One long side of a welding cart needs a guard that keeps leads and tools on the deck. Taking x from the cart's front and z from the floor, it spans from the cabinet's rear wall at x = 310 mm to a square post's face at x = 1000 mm, and stands on the steel deck at z = 142.5 mm; the cart's outer side lies 25 mm outboard of the guard's line, and nothing may pass it. Operators reach over it to the wire feeder as far back as x = 676 mm, so there it stays below 500 mm, but at the post it should stand above 500 mm to shield the welder. People lean on its upper edge and brush past it, and 200 are needed a year.

A guard this long is mostly area, so I use 1.5 mm DC01 sheet and get the stiffness from folds. Laser and brake need no tool of their own at 200 a year.

The upper edge stays level, 448 mm above the floor over its fold, back to x = 676 mm. From there it rises to about 548 mm at the post. Both stretches have a lip folded outward that ends flush with the cart's side, 25 mm out. The lip stiffens the edge that people lean on. Its rounded bend faces the deck, but its cut edge faces the people who brush past, so all free edges and corners are broken 0.3 mm by hand when the weld seams are dressed, before the powder coat.

At the kink the two lips would overlap in the flat blank, by about 4 mm each at their free edges, so they are cut back there. This cuts the lip right through near the middle of the span: by itself, the edge could give there when someone leans on it, and the gap, 2 mm at the bend and about 9 mm at the free edge, could catch a sleeve. So a 1.5 mm strip, 22 x 60 mm and folded by 17 degrees to follow the kink, lies under both lips, flush with their free edges, and is welded to them. It ends 3 mm from the upright sheet, clear of the bend's inner radius, and the slot of 2 to 3 mm that is left in the bend is filled with weld. The foot folds inward and gives a 20 mm strip flat on the deck for welding. The ends are plain and are welded to cabinet and post. The rising lip stops about 2 mm short of the post, so only the upright sheet is welded there.

The model, in build123d:

```python
"""Far panel. x is as in the brief; y is the height above the floor, and z points in over the deck from the panel's outer face."""

import math
from types import SimpleNamespace
from build123d import *

CART_L = 1300
TUBE = 40
FRAME_Z = 100  # underside of the frame
DECK_T = 2.5
DECK_Z = FRAME_Z + TUBE + DECK_T
CAGE_X = 1020
SHEET_T, BEND_R = 1.5, 1.5
CABINET_L = 310
PANEL_IN, PANEL_FOOT = 25, 20
PANEL_TOP = ((CABINET_L, 445), (676, 445), (1067, 566), (CART_L - TUBE, 566))
FAR_PANEL_TOP = (*PANEL_TOP[:2], (CAGE_X - TUBE / 2, 545))  # ends at the post's face
STRIP_L, STRIP_W = 60, 22  # joins the two lips at the kink
X = Vector(1, 0, 0)
Z = Vector(0, 0, 1)


def frame(origin, x, z):
    return Location(Plane(origin, x_dir=x, z_dir=z))


def broken(corners):
    """A closed outline with its corners broken: a third number is a chamfer, or a radius if negative. Gives each point with the middle of the arc that leads to it, or None."""
    out = []
    for before, (u, v, *size), after in zip(corners[-1:] + corners[:-1], corners, corners[1:] + corners[:1]):
        here = Vector(u, v)
        if not size or not size[0]:
            out.append((here, None))
            continue
        a, b = (Vector(*before[:2]) - here).normalized(), (Vector(*after[:2]) - here).normalized()
        half = math.radians(a.get_angle(b)) / 2
        leg = size[0] if size[0] > 0 else -size[0] / math.tan(half)
        middle = None if size[0] > 0 else here + (a + b).normalized() * -size[0] * (1 / math.sin(half) - 1)
        out += [(here + a * leg, None), (here + b * leg, middle)]
    return out


def outline(corners, plane=Plane.XZ):
    """The sketch inside those corners; on XZ they are length and thickness of a fold, which is then revolved."""
    points = broken(list(corners))
    edges = [Edge.make_line(p, q) if m is None else Edge.make_three_point_arc(p, m, q) for (p, _), (q, m) in zip(points[-1:] + points, points) if (p - q).length > 1e-6]
    face = Face(Wire(edges))
    return plane * (face if face.normal_at().Z > 0 else -face)


def flat(corners, holes=()):
    """A sheet's face on XY with round holes (x, y, d)."""
    with BuildSketch() as sketch:
        add(outline(corners, Plane.XY))
        for x, y, d in holes:
            with Locations((x, y)):
                Circle(d / 2, mode=Mode.SUBTRACT)
    return sketch.sketch


def oblong(x0, x1, y0, y1, r=0):
    return [(x0, y0, -r), (x1, y0, -r), (x1, y1, -r), (x0, y1, -r)]


def sheet(t, base, flanges=(), r=BEND_R):
    """Sheet work: the face that stays flat, and flanges (start, end, angle, face). A flange lies left of its edge and folds up by a positive angle; its face has x along the edge."""
    return SimpleNamespace(t=t, r=r, base=base, flanges=flanges)


def panel_sheet(top, out):
    """Side panel: its top lips fold toward out (1 or -1 along z), its foot the other way."""
    low, lip, flanges = DECK_Z + SHEET_T + BEND_R, PANEL_IN - BEND_R, []
    for k, (start, end) in enumerate(zip(top, top[1:])):
        start, end = Vector(*start), Vector(*end)
        along = (end - start).normalized()
        start, end = start + along * (1.5 if k else 0), end - along * (1.5 if k < 2 else 0)
        length = (end - start).length
        flanges.append(((start.X, start.Y), (end.X, end.Y), 90 * out, flat([(0, 0), (length, 0), (length - 3.5 * (k == 0), lip), (3.5 * (k == 1), lip)])))
    x0, x1 = top[0][0], top[-1][0]
    flanges.append(((x1, low), (x0, low), -90 * out, flat(oblong(0, x1 - x0, 0, PANEL_FOOT))))
    return sheet(SHEET_T, flat([(x0, low), (x1, low), *top[::-1]]), flanges)


def kink_strip(top):
    """Side view of the strip that is welded under both lips, folded to follow the kink."""
    (x, y), end = top[1], top[2]
    turn, half = math.atan2(end[1] - y, end[0] - x), STRIP_L / 2
    side = lambda v: [(x - half, y + v), (x - v * math.tan(turn / 2), y + v), (x + half * math.cos(turn) - v * math.sin(turn), y + half * math.sin(turn) + v * math.cos(turn))]
    return flat(side(BEND_R - SHEET_T) + side(BEND_R)[::-1])


work = panel_sheet(FAR_PANEL_TOP, -1)

with BuildPart() as piece:
    extrude(work.base, work.t, dir=Z)
    for start, end, angle, face in work.flanges:
        along = Vector(*end) - Vector(*start)
        edge = frame(Vector(*start), along.normalized(), Z)
        hinge = Axis((0, 0, work.t + work.r if angle > 0 else -work.r), X if angle > 0 else -X)
        add(edge * Solid.revolve(outline(oblong(0, along.length, 0, work.t)), abs(angle), hinge))
        add(edge * Solid.extrude(face.face(), Z * work.t).rotate(hinge, abs(angle)))
    extrude(Pos(0, 0, -PANEL_IN) * kink_strip(FAR_PANEL_TOP), STRIP_W, dir=Z)  # flush with the lips' free edges

result = piece.part
```
